This servo motor body, 30,000 a year, joins flange and rear bracket 54 mm apart, holds the stator against 1.91 N m and carries away 35 W, sealed to IP55, at up to 95 °C. From its front face it meets a 58 mm flange register, 4 mm deep, with a 1 mm cord ring; a stack of 55.10 ±0.04 mm from 8.5 to 36.5 mm; live pins from 41.9 to 46.5 mm, wrapped to 25.6 mm radius at their foot, needing 3 mm of air; and the bracket's 55.95 mm spigot, 3.5 mm long. M3 screws lie on a 65 mm circle, 30° off the upright at both ends and off the level behind; 2 mm dowels at (28.15, 16.25) in front and (28.4, 11.3) behind; 8.5 mm bolt heads on a 70 mm circle at 45°; on top, a 14.9 × 5 mm plug at 44.6 mm, an M3 earth screw at x 1.4, 38 mm, and M2.5 hood screws at x ±9.4, 36.5 mm.

Heat and a constant outline decide for extruded 6063-T6, which conducts about twice as well as die-cast alloy and needs no draft in the bore. The profile is 61.5 mm square. Its corner recesses start 20 mm from the middle with a 5 mm root radius, which leaves 0.4 mm beside the bolt heads.

The stator seat is bored to 55 mm, 0.10 mm under the stack. At 180 °C it opens by 55 × 23e-6 × 160 = 0.20 mm, so the stack drops in against a shoulder at 8.5 mm and is gripped on cooling. Behind the seat the bore widens to 57.4 mm, which gives the pins 3.1 mm of air; a 28° ramp leads the stack in.

The front spigot carries the O-ring groove, its floor 0.82 mm inside the flange's register for 18% squeeze. The rear register has a 20° lead-in so that the bracket's ring is not cut. The plug's slot is 16.6 × 5.6 mm with chamfered edges. The hood's screw holes are blind, so no water follows them in.

The model, in CadQuery:

```python
"""Housing: z runs rearward from its front face, and y up.

Names in _AT, and PIN_ROOM_FROM and PIN_ROOM_TO, are depths behind the motor's mounting face, which lies FLANGE_L ahead of the housing's front face.
EARTH_X is measured on the top's workplane, where x runs the other way.
"""

import cadquery as cq
from math import cos, hypot, radians, sin, tan

FLANGE_L = 12
TIE_PCD, TIE_ANGLE = 65, 30  # M3 body screws, each side of the upright and of the level
LEAD_IN = 0.4
SPIGOT_PLAY = 0.05  # of a spigot in its register
HOUSING_W, HOUSING_L = 61.5, 54
RIB_HALF, RECESS_R, TOP_RIB_R, SIDE_RIB_R = 20, 5, 3.5, 1.5
GROOVES_X, GROOVE_W, GROOVE_DEPTH, GROOVE_R = (13, 15.2), 1.4, 0.6, 0.4
FRONT_SPIGOT_D, FRONT_BORE, REAR_BORE = 58, 54, 56  # spigot into the flange, stator's stop, register of the rear bracket
PIN_ROOM_D, PIN_ROOM_FROM, PIN_ROOM_TO, PIN_ROOM_RAMP = 57.4, 51, 59.5, 28  # keeps 3 mm of air round the live pins, and leads the stator in
TIE_THREAD, TIE_DRILL = 9, 11.5
DOWEL_IN = 5
DOWEL_TIGHT = 1.98
DOWEL_XY = (28.4, 11.3)
LEAD_SLOT_L, LEAD_SLOT_W, LEAD_SLOT_R, SLOT_CHAMFER = 16.6, 5.6, 2.2, 0.3  # for the stator's plug
EARTH_X, EARTH_AT = -1.4, 50
SPIGOT_L = 3.5
GLAND_DEPTH = 0.82
GLAND_W = 1.4
GLAND_FROM = 0.8
RING_LEAD_L = 0.8
RING_LEAD_ANGLE = 20
STATOR_D = 55
STACK_AT = 20.5
SHEET_T = 0.5
SHEETS = 56
POST_H = 7.3
BOARD_T = 1.6
HOOD_THREAD, HOOD_DRILL = 3.2, 3.9  # blind, so that no water follows the screws in
HOOD_AT = 35.5
HOOD_SCREW_X = 9.4
HOOD_SCREW_Y = 13
STACK_L = SHEETS * SHEET_T
STACK_END = STACK_AT + STACK_L
RING_BOARD_AT = STACK_END + POST_H
LEAD_SLOT_AT = RING_BOARD_AT + BOARD_T / 2


def polar(r, angle):
    return r * cos(radians(angle)), r * sin(radians(angle))


def slope(angle):
    return tan(radians(angle))


UPRIGHT_TIES = [polar(TIE_PCD / 2, a + s * TIE_ANGLE) for a in (90, 270) for s in (-1, 1)]
LEVEL_TIES = [polar(TIE_PCD / 2, a + s * TIE_ANGLE) for a in (0, 180) for s in (-1, 1)]
FRONT_DOWEL_XY = LEVEL_TIES[1]
HOOD_SCREWS = [(s * HOOD_SCREW_X, HOOD_SCREW_Y) for s in (1, -1)]


def prism(corners, length):
    """A bar along z through corners (x, y, radius)."""
    bar = cq.Workplane("XY").polyline([c[:2] for c in corners]).close().extrude(length)
    for radius in sorted({c[2] for c in corners}):
        spots = [c[:2] for c in corners if c[2] == radius]
        bar = (
            bar.edges("|Z")
            .filter(lambda e: any(hypot(e.Center().x - x, e.Center().y - y) < 1e-3 for x, y in spots))
            .fillet(radius)
        )
    return bar


def turned(points):
    """Half a section (radius, z), revolved about z."""
    return cq.Workplane("XZ").polyline(points).close().revolve(360, (0, 0, 0), (0, 1, 0))


def body_corners(width, height, top_rib, side_rib, top_r, side_r, grooves=()):
    """The body's cross-shaped outline, recessed at the corners for the mounting bolts."""
    w, h = width / 2, height / 2
    quarter = [(w, side_rib, side_r), (top_rib, side_rib, RECESS_R), (top_rib, h, top_r)]
    for x in reversed(grooves):
        quarter += [(x + GROOVE_W / 2, h, GROOVE_R), (x, h - GROOVE_DEPTH, GROOVE_R), (x - GROOVE_W / 2, h, GROOVE_R)]
    half = quarter + [(-x, y, r) for x, y, r in reversed(quarter)]
    return half + [(-x, -y, r) for x, y, r in half]


HOUSING_CORNERS = body_corners(HOUSING_W, HOUSING_W, RIB_HALF, RIB_HALF, TOP_RIB_R, SIDE_RIB_R, GROOVES_X)


def spigot(register, z, way):
    """A spigot's flank from its shoulder at z to its end, with O-ring gland and lead-in."""
    r = (register - SPIGOT_PLAY) / 2
    floor = register / 2 - GLAND_DEPTH
    steps = [(r, 0), (r, GLAND_FROM), (floor, GLAND_FROM), (floor, GLAND_FROM + GLAND_W), (r, GLAND_FROM + GLAND_W), (r, SPIGOT_L - LEAD_IN), (r - LEAD_IN, SPIGOT_L)]
    return [(radius, z + way * along) for radius, along in steps]


def ring_lead(register, z, way):
    """A register's lead-in for the O-ring, from its mouth at z inward."""
    return [(register / 2 + RING_LEAD_L * slope(RING_LEAD_ANGLE), z), (register / 2, z + way * RING_LEAD_L)]


def blind_holes(places, d, depth, wide=0, wide_depth=0, point=118):
    """Drilled holes along each place's +z that end in the drill's point; their mouths are tapped or reamed to wide."""
    mouth = [(wide / 2, 0), (wide / 2, wide_depth), (d / 2, wide_depth)] if wide else [(d / 2, 0)]
    hole = turned([(0, 0), *mouth, (d / 2, depth), (0, depth + d / 2 / slope(point / 2))]).val()
    return cq.Workplane("XY").pushPoints(places).eachpoint(lambda loc: hole.moved(loc), True)


def pin_room():
    """The housing's relief round the terminal pins, from the stator's seat to the rear register."""
    room, start, end = PIN_ROOM_D / 2, PIN_ROOM_FROM - FLANGE_L, PIN_ROOM_TO - FLANGE_L
    return [(STATOR_D / 2, start), (room, start + (room - STATOR_D / 2) / slope(PIN_ROOM_RAMP)), (room, end - (room - REAR_BORE / 2) / slope(PIN_ROOM_RAMP)), (REAR_BORE / 2, end)]


front, seat, shoulder = FRONT_BORE / 2, STATOR_D / 2, STACK_AT - FLANGE_L
top = cq.Plane((0, HOUSING_W / 2, -FLANGE_L), (-1, 0, 0), (0, 1, 0))
housing = prism(HOUSING_CORNERS, HOUSING_L)

# Spigot into the flange, stator seat and rear register
housing = housing.union(turned([(0, 0), *spigot(FRONT_SPIGOT_D, 0, -1), (0, -SPIGOT_L)]))
housing = housing.cut(
    turned([(0, -SPIGOT_L), (front + LEAD_IN, -SPIGOT_L), (front, LEAD_IN - SPIGOT_L), (front, shoulder), (seat, shoulder), *pin_room(),
            *ring_lead(REAR_BORE, HOUSING_L, -1)[::-1], (0, HOUSING_L)])
)

# M3 holes and dowel holes in both ends
front_ties = [cq.Location((x, y, 0)) for x, y in UPRIGHT_TIES]
rear_ties = [cq.Location((x, y, HOUSING_L), (180, 0, 0)) for x, y in UPRIGHT_TIES + LEVEL_TIES]
dowels = [cq.Location((*FRONT_DOWEL_XY, 0)), cq.Location((*DOWEL_XY, HOUSING_L), (180, 0, 0))]
housing = housing.cut(blind_holes(front_ties + rear_ties, 2.5, TIE_DRILL, 3, TIE_THREAD))
housing = housing.cut(blind_holes(dowels, DOWEL_TIGHT, DOWEL_IN + 1))

# Under the hood: chamfered slot for the stator's plug, M2.5 holes and M3 earth hole
lead_slot = (
    cq.Workplane(top)
    .center(0, LEAD_SLOT_AT)
    .rect(LEAD_SLOT_L, LEAD_SLOT_W)
    .extrude(-HOUSING_W / 4)
    .edges("|Y")
    .fillet(LEAD_SLOT_R)
)
slot_z = LEAD_SLOT_AT - FLANGE_L
slot_mouth = cq.selectors.BoxSelector(
    (-LEAD_SLOT_L / 2 - 1, HOUSING_W / 2 - 0.1, slot_z - LEAD_SLOT_W / 2 - 1),
    (LEAD_SLOT_L / 2 + 1, HOUSING_W / 2 + 0.1, slot_z + LEAD_SLOT_W / 2 + 1),
)
housing = housing.cut(lead_slot).edges(slot_mouth).chamfer(SLOT_CHAMFER)
housing = housing.cut(cq.Workplane(top).center(EARTH_X, EARTH_AT).circle(3 / 2).extrude(-HOUSING_W / 4))
hood_screws = [top.location * cq.Location((x, HOOD_AT + y, 0), (180, 0, 0)) for x, y in HOOD_SCREWS]
housing = housing.cut(blind_holes(hood_screws, 2.05, HOOD_DRILL, 2.5, HOOD_THREAD, 140))

result = housing
```
